Two air-driven pads press side by side into the forearm near the wrist, each switched separately. Design them as one removable piece.

- Datum: sleeve axis, 40 mm from the wrist edge. The pads lie on a cone of 26.0 mm radius there, opening 5.3° toward the elbow, with centres at ±38.8°
- A stiff cap behind each pad is 31.2 mm across and 8.4 mm high inside; a waist 9.7 mm wide joins the two caps, and a tent 7.4 mm wide runs outward from each cap over the air inlet
- Opposite each pad the sleeve has a 26 mm opening toward the skin
- Air enters by a fitting whose barbs are 3.8 mm across, on a 5 mm leg; its corner lies at ±84.4°, 3.6 mm above the cone. A ferrule, 3 mm long and 6.4 mm inside before it is crimped 0.3 mm smaller, locks the pad's stub on the barbs
- 22 N at 0.84 bar and 40 N at 1.3 bar; 7 mm stroke; 1.5 bar at most
- Must flatten again by itself, for 100,000 strokes
- 20 pieces a year

At 1.3 bar a 25 mm chamber would give 64 N as a piston, so 40 N asks for under two thirds of its area. That fits the cap with 2 mm walls: each pouch is 29 mm across.

A closed chamber would need a lost core or a seam in a mould, which 20 pieces cannot pay for. I print the pair in pure silicone resin, 50 Shore A, with at least 400% stretch at break. Both stubs point down during printing, so liquid resin gathers at them. It does not run out by itself, as each chamber has no second opening to let air in: before the final cure I draw it out with a syringe, through a 1.5 mm tube in the bore, and flush the chamber with the resin maker's solvent until it comes out clear. The solvent would stay inside in the same way, so I draw it out too, and blow air gently through the tube until the chamber is dry. Resin left inside would set and stick the walls together.

The chamber is 4.3 mm high near its rim and 2.4 mm in the middle; this dished skin wall passes to a dome as it fills. The rim is rounded to 2 mm inside and 4 mm outside, so the wall is even and unrolls rather than folding at a hinge.

The neck, 9.5 by 6.8 mm, is solid, which keeps the two chambers separate and centres the pair in the waist. Each stub is 6.4 mm across with a 3 mm bore, which the barbs stretch by about a quarter to seal.

CAD program (FreeCAD, mm):

```python
"""Wrist actuator pair. Two pouches on a solid neck, each with its own stub. The neck lies in the waist of the caps and the stubs in their tents, which centres the pouches.
The origin is on the sleeve's axis at the wrist edge, so the brief's datum lies at x = 40; x runs toward the elbow, and z from the axis toward the neck's side."""

import FreeCAD as App
import Part
from FreeCAD import Vector
from math import atan, degrees, sqrt

PITCH = 37
STATIONS = [40 + PITCH * k for k in range(4)]
WRIST_R, TAPER = 21.3, 0.092  # the skin's radius at the wrist edge, and its growth for each mm
SLANT = degrees(atan(TAPER))
ROW_ARC = 24  # from the middle of the array to a pouch's centre, over the caps
CHAMBER_D, CHAMBER_RIM, CHAMBER_MID = 25, 4.3, 2.4
CHAMBER_EDGE = 2  # the rim is round, and no thicker than the faces, so that all of it unrolls as the pouch swells
POUCH_WALL = 2
POUCH_R, POUCH_H, POUCH_EDGE = CHAMBER_D / 2 + POUCH_WALL, CHAMBER_RIM + 2 * POUCH_WALL, CHAMBER_EDGE + POUCH_WALL
DISH = (CHAMBER_RIM - CHAMBER_MID) / 2
DISH_R = ((CHAMBER_D / 2 - CHAMBER_EDGE) ** 2 + DISH**2) / (2 * DISH) - CHAMBER_EDGE  # the chamber has its full height at the crest of that round
NECK_W, NECK_H, NECK_EDGE = 9.5, 6.8, 2.5
STUB_D, STUB_BORE = 6.4, 3
ELBOW_ARC, ELBOW_H = 24, 3.6  # the elbow's corner: from the pouch's centre, and over the inner knit
ELBOW_BODY = 4
INNER_T, OUTER_T = 1, 1.2

X_AXIS, Y_AXIS, Z_AXIS = Vector(1, 0, 0), Vector(0, 1, 0), Vector(0, 0, 1)


def skin(x):
    return WRIST_R + TAPER * x


def floor(x):
    """Radius of the inner knit's outer face, on which pouches and hoses lie."""
    return skin(x) + INNER_T


def seat(x, angle):
    """A frame on the inner knit: x along the sleeve, z away from the skin."""
    around = App.Placement(Vector(), App.Rotation(X_AXIS, -angle))
    return around * App.Placement(Vector(x, 0, floor(x)), App.Rotation(Y_AXIS, -SLANT))


def row_angle(x):
    return degrees(ROW_ARC / (floor(x) + POUCH_H + OUTER_T))


def beyond(x, arc):
    """The angle that lies so far outward from a pouch's centre."""
    return row_angle(x) + degrees(arc / (floor(x) + POUCH_H / 2))


def elbow_frame(x, side):
    """At an elbow's corner: x along the hose, z into the stub."""
    elbow = seat(x, side * beyond(x, ELBOW_ARC))
    corner = elbow.multVec(Vector(0, 0, ELBOW_H))
    mouth = seat(x, side * beyond(x, CHAMBER_D / 2)).multVec(Vector(0, 0, POUCH_H / 2))
    inward, along = (mouth - corner).normalize(), elbow.Rotation.multVec(X_AXIS)
    along = (along - inward * along.dot(inward)).normalize()
    return App.Placement(corner, App.Rotation(along, inward.cross(along), inward, "ZXY"))


def lens(x, radius, half):
    """A disc that lies round the arm, dished on both faces; half is half of its height at the centre."""
    disc = Part.makeCylinder(radius, 40, Vector(0, 0, -20))
    disc.rotate(Vector(), Z_AXIS, 90)
    for way in (1, -1):
        high = POUCH_H / 2 + way * half
        bend = 1 / (1 / (floor(x) + high) - way / DISH_R)
        wide = radius + 1
        edge = high + way * (DISH_R - sqrt(DISH_R**2 - wide**2))
        left, right = Vector(-wide, 0, edge), Vector(wide, 0, edge)
        arc = Part.Arc(left, Vector(0, 0, high), right).toShape()
        sides = Part.makePolygon([right, Vector(wide, 0, high - bend), Vector(-wide, 0, high - bend), left])
        dish = Part.Face(Part.Wire([arc] + sides.Edges))
        centre = Vector(0, 0, high - bend)
        dish.rotate(centre, X_AXIS, 180)  # keeps the seam away from the disc
        body = dish.revolve(centre, X_AXIS, 360)
        disc = disc.common(body) if way > 0 else disc.cut(body)
    return max(disc.Solids, key=lambda s: s.CenterOfMass.z)


def rounded_rectangle(width, height, radius):
    u, v = width / 2 - radius, height / 2 - radius
    centres = [Vector(u, v, 0), Vector(-u, v, 0), Vector(-u, -v, 0), Vector(u, -v, 0)]
    arcs = [Part.makeCircle(radius, c, Z_AXIS, 90 * i, 90 * i + 90) for i, c in enumerate(centres)]
    edges = []
    for arc, following in zip(arcs, arcs[1:] + arcs[:1]):
        edges += [arc, Part.makeLine(arc.Vertexes[-1].Point, following.Vertexes[0].Point)]
    return Part.Face(Part.Wire(edges))


k = 0

x = STATIONS[k]
seats = [seat(x, side * row_angle(x)) for side in (-1, 1)]  # printed to the curve of its place on the arm

pouch = lens(x, POUCH_R, CHAMBER_MID / 2 + POUCH_WALL)
pouch = pouch.makeFillet(POUCH_EDGE, [e for e in pouch.Edges if e.Length > 2 * POUCH_R])

chamber = lens(x, CHAMBER_D / 2, CHAMBER_MID / 2)
chamber = chamber.makeFillet(CHAMBER_EDGE, [e for e in chamber.Edges if e.Length > CHAMBER_D])

neck = beyond(x, CHAMBER_EDGE / 2 - CHAMBER_D / 2)
section = seat(x, neck) * App.Placement(Vector(0, 0, POUCH_H / 2), App.Rotation(X_AXIS, 90))
profile = rounded_rectangle(NECK_W, NECK_H, NECK_EDGE).transformed(section.toMatrix())
pair = profile.revolve(Vector(), X_AXIS, 2 * neck)
pair = pair.multiFuse([pouch.transformed(place.toMatrix()) for place in seats])

mouths = [elbow_frame(x, side) * App.Placement(Vector(0, 0, ELBOW_BODY / 2), App.Rotation()) for side in (-1, 1)]
reach = ELBOW_ARC - CHAMBER_D / 2 - ELBOW_BODY / 2
stub = Part.makeCylinder(STUB_D / 2, reach)
pair = pair.multiFuse([stub.transformed(mouth.toMatrix()) for mouth in mouths]).removeSplitter()

for place in seats:
    pair = pair.cut(chamber.transformed(place.toMatrix()))
bore = Part.makeCylinder(STUB_BORE / 2, reach + 1.5)
for mouth in mouths:
    pair = pair.cut(bore.transformed(mouth.toMatrix()))

result = pair
Part.show(result)
```
